Two wire clamps 48 mm apart in a terminal housing need a conductor between them for 24 A, with 300 A for 1 s. From a datum midway between the clamps on the conductor's underside (x along, y across, z up), the clamps at x = ±24 are boxes 5.4 mm long and 2.7 mm wide inside that slip over its ends, press wires up from below and take a screw on top at z = 1; slots from x = ±27.85, z = 0.15, rising outward at 45°, can hold the ends, and incoming wires must pass below them. An M2 bridge screw comes down an axis through x = 15, z = -0.6 that leans 10° towards +x at its top; the housing is a flat shelf at z = 0 from x = -20.5 to 6.4, but leaves 7.7 mm below between x = 12 and 16.2 and about 2 mm from there to x = 19.4. Hold-down lugs 1 mm wide at x = -13.25 and 2.75 catch an edge at y = -1.35, in a way 4.3 mm across (y = -2.25 to 2.05). Yearly need: 2,000,000.

The leaning bridge screw sets the shape. Its seat must be square to the axis, so from x = 8.7 the bar slopes down at 10°, drops about 1.6 mm, and climbs back at 45° to reach its level at x = 19.6, before the clamp.

I stamp and bend it from 1 mm copper and tin it. The span is 4.1 mm wide over 40.6 mm and the ends are 2.5 mm wide. Resistance is 1.75e-5 x (40.6/4.1 + 7.4/2.5), about 0.23 mΩ, so 24 A loses 0.13 W. The weakest section is 2.25 mm², at the grooves that grip the wires.

Two notches, 1.8 mm wide and 0.7 mm deep, bring the front edge back to the lugs, so the bar can stay wide elsewhere. The collar on the slope is 0.6 mm high and gives the M2 thread 1.6 mm. The tips turn up at 45° to lead the wires under and rest in the slots. Two 1.1 mm holes lie in the flat part.

The part in CadQuery (millimetres):

```python
"""Lower bar."""

from math import atan2, cos, radians, sin, tan
import cadquery as cq

LENGTH = 69.5
LEAN = 10
LOWER_SPAN = 48
BAR_T, BAR_R, BAR_W = 1, 0.8, 4.1
NECK_W = 2.5  # the ends that pass through the yokes
GROOVE_W, GROOVE_DEPTH, GROOVE_PITCH = 0.4, 0.1, 0.9  # coined across each end's underside and each yoke's floor to grip the wire
GROOVES = [GROOVE_PITCH * (n - 1.5) for n in range(4)]
TIP_AT, TIP_L, TIP_ANGLE = 3.5, 2.1, 45  # upturned tips, outboard of the screws
LOWER_WIDE = 40.6
DIP_FROM, DIP_TO, DIP_RISE = 8.7, 19.6, 45
LOWER_BRIDGE = 15
COLLAR_D = 2.65
COLLAR_H = 0.6
BRIDGE_THREAD = 2  # M2
LUG_X, LUG_SPAN, PILOT_SPAN, PILOT_D = -5.25, 16, 10, 1.1  # lugs and small holes of the lower bar
LOWER_NOTCHES = [(LUG_X + side * LUG_SPAN / 2, 1.8, 0.7) for side in (-1, 1)]  # cut right through


def bar_path(span, dip=()):
    """Corners of a bar's middle line, from tip to tip."""
    u, v = span / 2 + TIP_AT, BAR_T / 2
    tip_u, tip_v = u + TIP_L * cos(radians(TIP_ANGLE)), v + TIP_L * sin(radians(TIP_ANGLE))
    return [(-tip_u, tip_v), (-u, v), *dip, (u, v), (tip_u, tip_v)]


DIP = (DIP_TO - DIP_FROM) / (1 / tan(radians(LEAN)) + 1 / tan(radians(DIP_RISE)))
LOWER_PATH = bar_path(LOWER_SPAN, [(DIP_FROM, BAR_T / 2), (DIP_TO - DIP / tan(radians(DIP_RISE)), BAR_T / 2 - DIP), (DIP_TO, BAR_T / 2)])
LOWER_SEAT = cq.Plane(
    origin=(LOWER_BRIDGE, 0, BAR_T / 2 - (LOWER_BRIDGE - DIP_FROM) * tan(radians(LEAN))),
    xDir=(cos(radians(LEAN)), 0, -sin(radians(LEAN))),
    normal=(sin(radians(LEAN)), 0, cos(radians(LEAN))),
)
PILOTS = [LUG_X + side * PILOT_SPAN / 2 for side in (-1, 1)]


def grooves(span):
    return [side * span / 2 + u for side in (-1, 1) for u in GROOVES]


def bar_side(path, side):
    """Sharp corners of a bar's upper (1) or lower (-1) face, each with its bend radius."""
    angles = [atan2(q[1] - p[1], q[0] - p[0]) for p, q in zip(path, path[1:])]
    corners = []
    for (x, z), a, b in zip(path, angles[:1] + angles, angles + angles[-1:]):
        reach = side * BAR_T / 2 / cos((b - a) / 2)
        point = (x - reach * sin((a + b) / 2), z + reach * cos((a + b) / 2))
        corners.append((point, BAR_R if side * (b - a) > 0 else BAR_R + BAR_T))
    return corners


def bar(path, span, wide, notches, collar):
    """A current bar; collar is the plane of its middle line at the bridge thread."""
    upper, lower = bar_side(path, 1), bar_side(path, -1)
    outline = [point for point, _ in upper + lower[::-1]]
    body = cq.Workplane("XZ").polyline(outline).close().extrude(BAR_W / 2, both=True)
    for (x, z), radius in upper[1:-1] + lower[1:-1]:
        body = body.edges(cq.selectors.NearestToPointSelector((x, 0, z))).fillet(radius)

    plan = cq.Workplane().box(wide, BAR_W, 10).union(cq.Workplane().box(LENGTH, NECK_W, 10))
    for x, width, deep in notches:
        plan = plan.cut(cq.Workplane(origin=(x, -BAR_W / 2, 0)).box(width, 2 * deep, 12))
    body = body.intersect(plan)

    body = body.union(cq.Workplane(collar).circle(COLLAR_D / 2).extrude(-BAR_T / 2 - COLLAR_H))
    body = body.cut(cq.Workplane(collar).circle(BRIDGE_THREAD / 2).extrude(5, both=True))
    return body.cut(
        cq.Workplane()
        .pushPoints([(x, 0) for x in grooves(span)])
        .box(GROOVE_W, NECK_W, 2 * GROOVE_DEPTH)
    )


result = bar(LOWER_PATH, LOWER_SPAN, LOWER_WIDE, LOWER_NOTCHES, LOWER_SEAT).cut(
    cq.Workplane().pushPoints([(x, 0) for x in PILOTS]).circle(PILOT_D / 2).extrude(5, both=True)
)
```
